Design the bracket that holds a small friction brake under the slewing jib of a manipulator. The brake presses radially on a fixed ring, 235 mm in diameter, with 200 N. Its body, a 27 mm hexagon, has an M20 x 1.5 nose, 14 mm long, and its shoulder must sit 136.5 mm from the slew axis, with the brake's centre line 17 mm below the underside of a mild steel plate that turns with the jib. That plate begins 120 mm from the axis, and two rollers leave 105 mm between them for the bracket. Twenty a year, for a dry indoor workshop.

The 200 N acts 17 mm below the plate, so the root sees only 200 × 0.017 = 3.4 N m. A flat piece of S235, welded upright to the plate's underside along its 40 mm top edge, carries that easily. The weld is a 3 mm fillet along the ring side and round the two ends only. The brake's hexagon measures 31.2 mm over its corners and turns 1.4 mm under the plate, so a bead along the outer face would keep its shoulder off the lug.

The thickness comes from the brake's nose. At 12 mm it gives the fine thread a good hold, lets the 14 mm nose come 2 mm through, and leaves 7 mm between lug and ring. The lug is 34 mm high, so the thread lies in its middle with 7 mm of steel above and below. The two free corners are rounded to 12 mm.

It is laser-cut and tumbled. The M20 x 1.5 thread is cut after welding, so that heat can't distort it and it can be set square to the ring.

CAD program (OpenSCAD, mm):

```openscad
// Brake lug, drawn lying flat.
//
// The origin is on the brake's centre line, in the face toward the ring, 124.5 mm from the slew axis.
// +z points away from that axis, and +y up to the plate, whose underside is at y = 17.

$fn = 96;

BRAKE_LUG_W = 40;
BRAKE_LUG_H = 34;
BRAKE_LUG_T = 12;
BRAKE_LUG_R = 12;       // lower corners
BRAKE_LUG_HOLE_D = 20;  // tapped, pitch 1.5
eps = 0.01;

module outline() {
    x = BRAKE_LUG_W / 2;
    y = BRAKE_LUG_H / 2;
    r = BRAKE_LUG_R;
    hull() {
        for (side = [-1, 1])
            translate([side * (x - r), r - y])
                circle(r);
        translate([-x, r - y])
            square([BRAKE_LUG_W, BRAKE_LUG_H - r]);
    }
}

difference() {
    linear_extrude(BRAKE_LUG_T)
        outline();
    translate([0, 0, -eps])
        cylinder(d = BRAKE_LUG_HOLE_D, h = BRAKE_LUG_T + 2 * eps);
}
```
